- One of three blunt fingertips on each hand of a toy robot. They don't move.
- Six in each robot, 600,000 a year; the same piece has to fit all six places.
- Seat: a flat on an ABS forearm, at the tightest places an oval of 7.2 x 4.6 mm.
- Datum: the seat's centre, x toward the fingertip. A raised key stands on the seat, its middle at x -0.9: 3.4 x 2.2 mm at its foot, 0.7 mm high, with sides leaning 45°.
- A child may pull on one claw with the full 20 N that a hand has to take. It also meets the floor when the robot falls.
- No sharp edges; used by children from five years.

With an ABS seat, an ABS claw can be solvent-cemented, which fuses the two without a screw in a piece this small. The foot uses the whole seat, 7.2 x 4.6 mm at its widest. Its four corners stand about 0.6 mm beyond the oval at the tightest places, so the foot's edge must come from the mould without flash. The recess for the key takes 8 of the oval's 26 mm². Spread over the other 18 mm², 20 N is 1.1 MPa. A pull at the tip, 3.2 mm off the centre of that face, adds about 20 x 3.2 / 21 = 3 MPa at the foot's edge. Both are low for a sound joint; a poorly wetted one is the real risk.

A recess in the foot fits over the key with 0.04 mm of play. The bench needs no jig to line it up. The key doesn't keep a claw from going on backward, though: turned end for end it still drops on, 1.8 mm too far toward the heel, and hangs over the seat's end. Whoever cements it has to see that the low end lies at the heel before pressing it down.

The body is a half oval that rises from heel to tip, about 2.6 mm at its highest. Its sides close in from the foot upward, heel and tip are raked alike, and their edges are rounded by 0.4 mm. It therefore lifts straight out of a plain two-part mould, parted at the foot and gated at the heel.

The model, in FreeCAD:

```python
"""Claw."""

import FreeCAD as App
import Part
from FreeCAD import Vector

CLAW_L, CLAW_BLEND, CLAW_SINK = 7.2, 0.4, 0.2
CLAW = [(-4.4, 1.6, 0.8), (-0.6, 2.3, 2.2), (4.4, 1.5, 2.7)]  # rows: x, half width, height
KEY_X, KEY_L, KEY_W, KEY_H = -0.9, 3.4, 2.2, 0.7  # locates a claw


def claw_key(play=0.0):
    """The key on the forearm's seat, its sides leaning 45 degrees; with play, the recess that fits over it."""
    high = KEY_H + play
    wires = []
    for z in (0, high):
        dx = KEY_L / 2 + play - z
        dy = KEY_W / 2 + play - z
        wires.append(Part.makePolygon([
            Vector(KEY_X - dx, -dy, z),
            Vector(KEY_X + dx, -dy, z),
            Vector(KEY_X + dx, dy, z),
            Vector(KEY_X - dx, dy, z),
            Vector(KEY_X - dx, -dy, z),
        ]))
    return Part.makeLoft(wires, True, True)


ovals = []
for x, half, high in CLAW:  # ovals, of which a little less than the upper half is kept
    center = Vector(x, 0, -CLAW_SINK)
    side = Vector(0, half, 0)
    up = Vector(0, 0, high + CLAW_SINK)
    if up.Length > side.Length:  # the major axis comes first
        oval = Part.Ellipse(center + up, center - side, center)
    else:
        oval = Part.Ellipse(center + side, center + up, center)
    ovals.append(Part.Wire(oval.toShape()))
claw = Part.makeLoft(ovals, True, False, False, 8)

# heel and tip, raked alike
profile = Part.makePolygon([
    Vector(-CLAW_L / 2 - 0.8, -3, -4),
    Vector(CLAW_L / 2 + 0.8, -3, -4),
    Vector(CLAW_L / 2 - 0.8, -3, 4),
    Vector(0.8 - CLAW_L / 2, -3, 4),
    Vector(-CLAW_L / 2 - 0.8, -3, -4),
])
claw = claw.common(Part.Face(profile).extrude(Vector(0, 6, 0)))
edges = [e for f in claw.Faces if isinstance(f.Surface, Part.Plane) for e in f.Edges]
claw = claw.makeFillet(CLAW_BLEND, edges)
claw = claw.common(Part.makeBox(10, 6, 5, Vector(-5, -3, 0)))
claw = claw.cut(claw_key(0.04))

result = claw
Part.show(result)
```
